- Joins a small aircraft's removable nose to its fuselage. The nose slides on from the front; the fuselage side stays put.
- Datum: the joint plane, and a level line along the aircraft. Both shells are 1.2 mm thick. At the joint their inside is egg-shaped, 136 mm wide, from 28 mm below the line to 88 above.
- One M3 screw locks the nose. It sits on the starboard side, 9 mm ahead of the joint and 54 above the line, square to the skin.
- A floor tray, 106 mm wide, runs aft from the joint; only a tongue 32 mm wide runs on forward, in the middle. Its underside lies 15 mm below the line and needs support at its front corners.
- A battery sled slides through: 112 mm wide up to 44 above the line, then 53 wide up to 69.
- The nose weighs about 0.12 kg and sees 5 g, so 6 N.
- The sled also carries the equipment inside the nose: 60 N at 5 g, centred 94 mm ahead of the joint. It weighs on the front of the tray, whose next support is a frame 33 mm aft of the joint.
- Two a year.

The nose's load is small, and the tray's is easily borne, so the shape is all about fit. An egg-shaped ring with a lug and ledges suits printed nylon, which needs no mould for two pieces a year.

The ring is 12 mm long: 6 mm bonds inside the fuselage and 6 mm stands forward for the nose to slide on. Its outside follows the shells with a gap of 0.15 mm. Printed nylon holds only about 0.3%, or 0.4 mm over this width, so the ring is sanded until it fits the fuselage and the nose slides on, and only then bonded. The wall is only 1.4 mm, because the sled's shoulders pass about 2 mm inside it.

The locking screw lies 3 mm ahead of the ring's front edge. A lug 9 mm wide and 6 mm thick therefore runs forward from the ring to meet it, bored 4 mm for a heat-set M3 insert. The lug is set in a little from the skin, so the nose slides over it.

At the bottom corners the ring is filled up to 15 mm below the line. These ledges carry the front corners of the floor tray. Their middle lies 30 mm ahead of the tray's next frame, so the equipment in the nose loads them with up to 60 x (94 + 33) / 30 = 254 N; the battery's weight, behind that frame, only relieves them. Each ledge bears on 11 x 6 mm, which makes 1.9 MPa, little for nylon.

The part in build123d (millimetres):

```python
"""Collar. x runs aft from the aircraft's nose, and the joint plane is at x = 243; y runs to starboard, and z up from the level line."""

import math
from bisect import bisect
from itertools import accumulate
from build123d import *

GLUE = 0.15  # bond line
SEAM = 0.08  # trimming allowance on each edge of a formed shell
INSERT = {3: (4, 4)}  # heat-set inserts, by thread: diameter, length
BELLY = 31
POD = [  # x, half width, keel, crown, widest line, fullness of the belly
    (3, 5.5, -5.5, 5.5, 0, 2), (8, 10, -8.5, 10, 0, 2), (20, 17, -12.5, 18, 1, 2.1), (45, 28, -17, 31, 2, 2.3), (95, 43.5, -23, 51, 5, 2.5),
    (150, 55, -26, 68, 7, 2.6), (201, 63.5, -28, 81, 9, 2.7), (276, 73, -30, 94.5, 11, 2.7), (333, 76.5, -BELLY, 101, 11, 2.7),
    (400, 77.5, -BELLY, 105.5, 11, 2.7), (460, 77.5, -30.5, 108, 11, 2.7), (510, 77, -30, 107, 11, 2.7), (560, 76.5, -29, 103, 11, 2.7),
    (620, 75, -27.5, 96, 11, 2.7), (715, 69, -25.5, 84, 11, 2.6), (800, 60, -24, 72.5, 10, 2.4), (945, 45, -21.5, 54, 8, 2.2),
    (1120, 31, -19, 35.5, 4, 2), (1294, 20, -17, 20, 0, 2), (1400, 14, -15.5, 12.5, -1.5, 2)]
POD_WALL = 1.2
POD_DRAFT = math.tan(math.radians(3))  # at crown and keel, where the halves part
COLLAR_X, COLLAR_WALL = (237, 249), 1.4
LATCH_X, LATCH_Z = 234, 54  # the screw that locks the sliding nose
TRAY_Z = -15
X = Vector(1, 0, 0)
CUT = Mode.SUBTRACT


def between(rows, at):
    """The row at that place, on smooth curves that pass through the given rows and never overshoot them."""
    k = min(max(bisect([row[0] for row in rows], at) - 1, 0), len(rows) - 2)

    def slope(i, j):
        p, q = ((rows[n + 1][j] - rows[n][j]) / (rows[n + 1][0] - rows[n][0]) for n in (max(i - 1, 0), min(i, len(rows) - 2)))
        return 2 * p * q / (p + q) if p * q > 0 else 0

    h = rows[k + 1][0] - rows[k][0]
    t = (at - rows[k][0]) / h
    return [(1 - t) ** 2 * ((1 + 2 * t) * rows[k][j] + t * h * slope(k, j)) + t * t * ((3 - 2 * t) * rows[k + 1][j] + (t - 1) * h * slope(k + 1, j)) for j in range(1, len(rows[0]))]


def steps(first, last, count, power=1):
    return [first + (last - first) * (k / count) ** power for k in range(count + 1)]


def curve(points, ways=None):
    """A spline with evenly spaced knots, so that like sections loft cleanly."""
    return Edge.make_spline([Vector(p) for p in points], ways, parameters=list(range(len(points))), scale=False)


def closed(*edges):
    """The face inside these edges, with straight lines across the gaps between them."""
    gaps = [(a @ 1, b @ 0) for a, b in zip(edges, edges[1:] + edges[:1])]
    return Face(Wire([e for edge, (p, q) in zip(edges, gaps) for e in ([edge, Edge.make_line(p, q)] if (p - q).length > 1e-6 else [edge])]))


def block(x, y, z, mode=Mode.ADD):
    """A box between three pairs of coordinates, in the part being built."""
    with Locations((min(x), min(y), min(z))):
        Box(abs(x[1] - x[0]), abs(y[1] - y[0]), abs(z[1] - z[0]), align=Align.MIN, mode=mode)


def boss(at, way, d, length, mode=Mode.ADD):
    """A cylinder from that point along that way, in the part being built."""
    with Locations(Plane(at, z_dir=way).location):
        Cylinder(d / 2, length, align=(Align.CENTER, Align.CENTER, Align.MIN), mode=mode)


def bore(at, way, d, depth):
    boss(at, way, d, depth, CUT)


def window(u, v, r=0, mode=CUT):
    """A rectangle between two pairs of coordinates, in the sketch being built."""
    with Locations(((u[0] + u[1]) / 2, (v[0] + v[1]) / 2)):
        RectangleRounded(u[1] - u[0], v[1] - v[0], r, mode=mode) if r else Rectangle(u[1] - u[0], v[1] - v[0], mode=mode)


def pod_sizes(x, inset=0):
    sizes, ahead, behind = between(POD, x), between(POD, x - 0.2), between(POD, x + 0.2)
    return [v + way * inset * math.hypot(1, (b - a) / 0.4) for v, way, a, b in zip(sizes, (-1, 1, -1, 0, 0), ahead, behind)]


def pod_point(sizes, angle):
    """y and z on the starboard outline; the angle runs from 0 at the crown to pi at the keel."""
    half, keel, crown, widest, full = sizes
    s, c = abs(math.sin(angle)), math.cos(angle)
    n, rise = (2, crown - widest) if c > 0 else (full, widest - keel)
    k = (s ** n + abs(c) ** n) ** (-1 / n)
    return SEAM + (half - SEAM) * s * k, widest + (rise - POD_DRAFT * half * s * k) * c * k


def pod_side(x, z, inset=0):
    """The half width at that height."""
    sizes, low, high = pod_sizes(x, inset), 0, math.pi
    for _ in range(30):
        angle = (low + high) / 2
        low, high = (angle, high) if pod_point(sizes, angle)[1] > z else (low, angle)
    return pod_point(sizes, angle)[0]


def on_skin(x, z):
    """A point on the starboard side, and the way out of the skin there."""
    y = pod_side(x, z)
    return Vector(x, y, z), Vector(y - pod_side(x + 1, z), 1, pod_side(x, z - 0.5) - pod_side(x, z + 0.5)).normalized()


def pod_curve(sizes, lay, upward=False):
    """The starboard outline from crown to keel; lay puts its y and z in space."""
    fine = [Vector(lay(*pod_point(sizes, a))) for a in steps(0, math.pi, 360)]
    run = [0, *accumulate((b - a).length for a, b in zip(fine, fine[1:]))]
    spots = [(bisect(run, s) - 1, s) for s in steps(0, run[-1], 16)[1:-1]]
    points = [fine[0], *(fine[i] + (fine[i + 1] - fine[i]) * ((s - run[i]) / (run[i + 1] - run[i])) for i, s in spots), fine[-1]]
    ways = [(Vector(lay(way, -POD_DRAFT)) - Vector(lay(0, 0))).normalized() * (run[-1] / 16) for way in (1, -1)]
    return curve(points[::-1], [-w for w in ways[::-1]]) if upward else curve(points, ways)


def pod_section(x, inset):
    sizes = pod_sizes(x, inset)
    return closed(pod_curve(sizes, lambda y, z: (x, y, z)), pod_curve(sizes, lambda y, z: (x, -y, z), True))


LATCH_AT, LATCH_OUT = on_skin(LATCH_X, LATCH_Z)
LATCH_BOSS = LATCH_AT - LATCH_OUT * (POD_WALL + 2 * GLUE)

with BuildPart() as collar:
    loft([pod_section(x, POD_WALL + GLUE) for x in steps(*COLLAR_X, 2)])
    with BuildPart(mode=CUT):
        loft([pod_section(x, POD_WALL + GLUE + COLLAR_WALL) for x in steps(COLLAR_X[0] - 1, COLLAR_X[1] + 1, 2)])
        for side in (1, -1):  # ledges under the floor tray
            block((COLLAR_X[0] - 2, COLLAR_X[1] + 2), (side * 42, side * 70), (-40, TRAY_Z), CUT)
    with BuildSketch(Plane(LATCH_BOSS, x_dir=X - LATCH_OUT * LATCH_OUT.X, z_dir=-LATCH_OUT)):  # the latch screw's lug runs back across the collar
        Circle(4.5)
        window((0, COLLAR_X[1] - LATCH_X - 2), (-4.5, 4.5), mode=Mode.ADD)
    extrude(amount=6)
    bore(LATCH_AT, -LATCH_OUT, INSERT[3][0], 9)

result = collar.part
```
